We need a tilting holder for a drone's small video camera. The tilt axis is x; the lens looks along -y; the datum is the point on that axis midway across the camera's width.

The camera body is 19 mm square, from y -13 to +6, with a 14 mm lens out to -19. It has an M2 thread in each side at y -8, and its cable leaves at the back. Two fixed cheeks face each other at x ±31 mm. A servo on the -31 cheek ends at x -18. Its 6 mm shaft, with a flat 2.2 mm from the centre that faces up (+z) while the lens is level, runs from x -17 to -12.5. At the other cheek a 6 mm bush is screwed to the holder's end with an M3 screw, and turns with it in a 6.4 mm hole in the cheek.

The holder tilts from 90 degrees down to 25 up. Nothing on it may swing beyond 23 mm from the axis. Servo torque is 0.1 N m. It sits in sun and spray; 100 a year.

A drum on the tilt axis uses the room between servo and cheek and stays balanced. It is 32 mm in diameter and runs from x -17 to 30.5, so it misses the far cheek by 0.5 mm.

The camera slides from the front into a 19.2 mm square pocket. A square snout, 25 mm across, extends the drum round it to y -17. Its corners swing at 21 mm, inside the 23 allowed, and the lens stands 2 mm proud.

Each M2 screw seats on 2 mm of plastic beside the pocket. A 4.4 mm hole from each end of the drum lets screw and key reach it.

The servo's end has a 6.1 mm socket with a matching flat, so no screw is needed to drive it. The other end takes an M3 heat-set insert. An 8 mm hole lets the cable out behind.

At 100 a year the piece is printed, in ASA for the sun.

The part in CadQuery (millimetres):

```python
"""Camera barrel. Turns about x with the camera in its square snout; the servo's flatted shaft drives it."""

import cadquery as cq

SIDES = (1, -1)
CLEAR = {2: 2.4, 3: 3.4, 4: 4.5, 5: 5.5}
INSERT_L = 6  # M3 heat-set insert in a 4 mm hole
BARREL_D = 32
BARREL_FROM = -17
BARREL_TO = 30.5
CAMERA_SCREW_Y = -8
CAMERA_SCREW_SEAT = 11.6

CAMERA_SIZE, CAMERA_BACK, CAMERA_FACE, SPLINE_D, SPLINE_FLAT = 19, 6, -16, 6, 2.2


def rod(x, y, d, length):
    """A cylinder along x from (x, y, 0); a negative length runs towards -x."""
    return cq.Workplane("YZ", origin=(x, y, 0)).circle(d / 2).extrude(length)


barrel = rod(BARREL_FROM, 0, BARREL_D, BARREL_TO - BARREL_FROM).faces("<X or >X").edges().chamfer(1)
snout = cq.Workplane("XZ").rect(25, 25).extrude(1 - CAMERA_FACE).edges("|Y").fillet(3)

pocket = (
    cq.Workplane("XY")
    .box(CAMERA_SIZE + 0.2, CAMERA_BACK - CAMERA_FACE + 1, CAMERA_SIZE + 0.2, centered=(True, False, True))
    .translate((0, CAMERA_FACE - 1, 0))
)
cable_hole = cq.Workplane("XZ").circle(8 / 2).extrude(-BARREL_D)

part = (
    barrel.union(snout)
    .cut(pocket)
    .cut(cable_hole)
    .cut(rod(BARREL_TO, 0, 4, -(INSERT_L + 2)))
    .cut(rod(BARREL_FROM, 0, SPLINE_D + 0.1, 5))
)

for side in SIDES:
    seat = side * CAMERA_SCREW_SEAT
    part = part.cut(rod(seat, CAMERA_SCREW_Y, CLEAR[2], -side * 3))
    part = part.cut(rod(seat, CAMERA_SCREW_Y, 4.4, side * BARREL_TO))

flat = (
    cq.Workplane("XY")
    .box(5, 6, 4 - SPLINE_FLAT, centered=(False, True, False))
    .translate((BARREL_FROM, 0, SPLINE_FLAT))
)

result = part.union(flat)
```
